Two copper cooling coils run round the steel shell of a vacuum pump. At each of their four ends the installer screws in a water pipe. Design the piece between coil and pipe.

The shell is 900 mm outside. The coil's tube is 15.88 mm outside and 13.9 mm inside. At its end it leaves the shell along a tangent, with its axis 8 mm off the wall, and runs straight for 55 mm.

The installer's port is 3/8 NPT female and faces away from the shell. He tightens the pipe with a wrench, and the soft tube must not take that torque. The joint to the tube is permanent and must not leak.

Water passes at 15.1 L/min, up to 7 bar and 50 °C. The pump stands indoors beside furnaces. With 100 pumps a year, that makes 400 pieces.

The wrench's torque should go into the shell, so the fitting is a block with a flat sole that is brazed to the wall. Where it sits, the wall falls away from the tube by asin(64 / 450) = 8°, and the sole slopes by the same 8°. A flat sole 42 mm long on this curve leaves at most about 0.6 mm at its ends, which the braze fills.

I saw it from brass CW617N bar, 25 mm wide, then drill and thread it. Brass cuts a clean pipe thread and brazes to both copper and steel.

The tube socket is 16 mm across and 12 mm deep. The waterway behind it is 13 mm, so its shoulder stops the tube. Only 1.6 mm of brass lies under the socket at its mouth, which keeps the block close to the wall.

The port's face is 22 mm above the tube's axis. The 10.4 mm of thread ends above the waterway, and a 14 mm drill joins the two. Beside the thread's mouth 4 mm of brass remains.

The model, in build123d:

```python
"""Body fitting."""

from math import radians, tan
from build123d import *

BODY_TUBE_D = 15.88
SOLDER = 0.1
NPT_TAPER = 1 / 16
NPT_MOUTH = (14.95, 17)
NPT_DEPTH = 10.4
NPT_DRILL = (14, 20)
NPT_D = NPT_MOUTH[1] - NPT_TAPER * NPT_DEPTH  # the thread is drawn plain, at the major diameter of its small end
SOCKET_L = 12
BODY_SOCKET_D, BODY_WATERWAY = round(BODY_TUBE_D + SOLDER, 1), 13
FITTING, SOCKET_WALL, FITTING_PORT = (42, 25, 22), 1.6, 15  # length, width and height over the tube's axis
BODY_SOLE = 8
DOWN = (Align.CENTER, Align.CENTER, Align.MAX)


def turned(*outline):
    with BuildPart() as part:
        with BuildSketch(Plane.XZ):
            Polygon(*outline, align=None)
        revolve(axis=Axis.Z)
    return part.part


def drilled(d, depth):
    """The room of a blind hole below z = 0, with its drill point."""
    return turned((0, 0), (0, -depth - 0.3 * d), (d / 2, -depth), (d / 2, 0))


def tapped(thread, thread_depth, core, depth):
    with BuildPart() as room:
        add(drilled(core, depth))
        Cylinder(thread / 2, thread_depth, align=DOWN)
    return room.part


sole = BODY_SOLE
socket = BODY_SOCKET_D
waterway = BODY_WATERWAY

length, width, top = FITTING
under = socket / 2 + SOCKET_WALL
with BuildPart() as fitting:
    with BuildSketch(Plane.XZ), Locations((-SOCKET_L, 0)):
        Polygon((0, top), (0, -under), (length, -under - length * tan(radians(sole))), (length, top), align=None)
    extrude(amount=width / 2, both=True)
    with Locations(Pos(-SOCKET_L, 0) * Rot(0, -90, 0)):
        add(drilled(socket, SOCKET_L), mode=Mode.SUBTRACT)
        add(drilled(waterway, SOCKET_L + FITTING_PORT), mode=Mode.SUBTRACT)
    with Locations((FITTING_PORT, 0, top)):
        add(tapped(NPT_D, NPT_DEPTH, *NPT_DRILL), mode=Mode.SUBTRACT)

result = fitting.part
```
